Two heat shields hang under the 300 °C plate of a magnetic stirrer. This is the lower one; 8,000 a year. Radii from the plate's axis, angles anticlockwise from above, z above bench, in mm.

- Three Ø4 posts pass through at radius 47, 30/150/270°. They move 0.3 outward as the plate heats.
- Ø10 pillars support the shield at z71.8. Ø8 spacers press on it, each over 18.4 mm², with up to 315 N at one post.
- Heater stems, Ø6: radius 54.3, 76.3° and 103.7°.
- Other stems, Ø4: radius 44 at 180° and 205°; radius 54 at 340°. All stems move up to 0.35.
- Upper shield: underside z78, central hole Ø72.
- A Ø39 magnet turns on the axis, z74 to 83. Its Ø46 reflector must pass through at assembly.
- Cover's collar below: Ø130, top z70. Water and ethanol must drip outside it and stay off the magnet.
- Housing's roof below: z54, drains to the sides and takes what seeps past the stems. Grommets seal the stems in it. A rim, Ø72 outside and up to z63, guards the motor's shaft.

Stainless 304 reflects heat, resists wet ethanol and is practically non-magnetic. The shield's inner edge runs 5.5 mm from the magnet, where plain steel would draw off its field.

The shield is blanked from 1 mm sheet, formed, then pierced, so that forming can't pull the holes out of place. Inside bends are at least 2 mm. The worst post load gives 315 N / 18.4 mm² = 17 MPa under a spacer, which is little for steel.

The middle rises 7.2 mm as a collar, so liquid lying on the flat can't run inward to the magnet. Its Ø50 hole passes the reflector with 2 mm a side.

The outer rim slopes down to Ø138. It overhangs the cover's collar by 4 mm and ends 1 mm below its top, so drips fall outside. Liquid on the flat can still seep through the five stem holes, inside the collar. These holes stay at least 40 mm from the axis, so it misses the magnet and the shaft's rim and lands on the housing's roof, which drains it.

Post holes of Ø5 leave 0.5 mm a side for 0.3 mm of movement. Stem holes are Ø8, which leaves at least 1 mm.

The model, in OpenSCAD:

```openscad
// Lower shield.

$fn = 96;

PLATE_TOP = 94;
PLATE_Z = 82;
HEATER_R = 54;
HEATER_Z = 88;
HEATER_GAP = 20;
EARTH_PIN_ANGLE = 340;
POST_R = 47;
SENSOR_R = 44;
SHEET = 1;
SHIELD_BEND = 2;
LOWER_Z = 72.8;
LOWER_LINE = [[25, 80], [28, 80], [35, LOWER_Z], [65, LOWER_Z], [69, 70.2]];
POST_HOLE = 5;
LEG_HOLE = 8;
RUN_OUT = 10;

function polar(r, angles) = [for (a = angles) r * [cos(a), sin(a)]];

POSTS = polar(POST_R, [270, 30, 150]);
SENSORS = polar(SENSOR_R, [180, 205]);
EARTH_PIN = polar(HEATER_R, [EARTH_PIN_ANGLE])[0];

// Everything below the shield's upper face, with its bends rounded.
// It reaches below z = 0, so that its underside stays out of the sheet.
module below(line, run_out) {
    last = line[len(line) - 1];
    step = last - line[len(line) - 2];
    rim = last + step / norm(step) * run_out;
    bend = SHIELD_BEND + SHEET;

    offset(r = bend, $fn = 32) offset(delta = -bend)
        offset(r = -bend) offset(delta = bend)
            polygon(concat(
                [[0, -bend], [0, line[0][1]]],
                [for (i = [1 : len(line) - 2]) line[i]],
                [rim, [rim[0], -bend]]
            ));
}

// The bent sheet, trimmed at its centre hole and its rim.
module formed_sheet(line, run_out) {
    inner = line[0][0];
    outer = line[len(line) - 1][0];

    rotate_extrude($fn = 144)
        intersection() {
            difference() {
                below(line, run_out);
                offset(delta = -SHEET) below(line, run_out);
            }
            translate([inner, 0]) square([outer - inner, PLATE_TOP]);
        }
}

module holes() {
    for (p = POSTS)
        translate(p) circle(d = POST_HOLE);

    for (p = concat(SENSORS, [EARTH_PIN]))
        translate(p) circle(d = LEG_HOLE);

    // heater legs
    for (s = [1, -1])
        rotate(-s * HEATER_GAP)
            translate([-s * (HEATER_Z - PLATE_Z), HEATER_R])
                circle(d = LEG_HOLE);
}

difference() {
    formed_sheet(LOWER_LINE, RUN_OUT);
    linear_extrude(PLATE_TOP) holes($fn = 48);
}
```
